A drone's controller board sits on soft silicone mounts, and two of them have an M3 screw through the middle that must not crush them. Stacked from the outer face of the mount's foot, there are 1.8 mm of foot, 1.5 mm of deck plate and 8.7 mm of mount up to the board; the mount's bore is 4 mm, and the board's hole is 3.2 mm. The part goes inside the bore, between a washer below and the board above, and has to let the screw be drawn tight while the board stays lightly pressed on all four mounts. It is needed 2,000 times a year.

The length does the work. The soft stack is 1.8 + 1.5 + 8.7 = 12 mm high. At 11.2 mm the sleeve stops the screw after 0.8 mm of squeeze, which presses the board down with an estimated 13 N. At 12 mm or more the board could lift and rattle; with no sleeve, the squeeze would depend on whoever holds the screwdriver.

The outside is 4 mm, to fill the bore. A 0.4 mm wall leaves 3.2 mm inside for the M3 screw. The end ring has π × 3.6 × 0.4 = 4.5 mm², so a 100 N screw force presses on the board with 22 MPa.

Drawn brass tube of this size only needs sawing square. Tumbling takes off the burr, which would otherwise cut the silicone.

The model, in build123d:

```python
"""Board sleeve."""

from build123d import *

T = 1.5  # the deck plate, a phenolic laminate that comes within 0.15
MOUNT_H = 8.7
MOUNT_FOOT_H = 1.8
MOUNT_SQUEEZE = 0.8  # the screws draw the board onto its mounts by this much; the mount's body and foot share it
BOARD_SLEEVE_D, BOARD_SLEEVE_WALL, BOARD_SLEEVE_L = 4, 0.4, MOUNT_FOOT_H + T + MOUNT_H - MOUNT_SQUEEZE  # the board's screws draw up on it, not on the silicone
ON_BASE = (Align.CENTER, Align.CENTER, Align.MIN)

with BuildPart() as sleeve:
    Cylinder(BOARD_SLEEVE_D / 2, BOARD_SLEEVE_L, align=ON_BASE)
    Hole(BOARD_SLEEVE_D / 2 - BOARD_SLEEVE_WALL)

result = sleeve.part
```
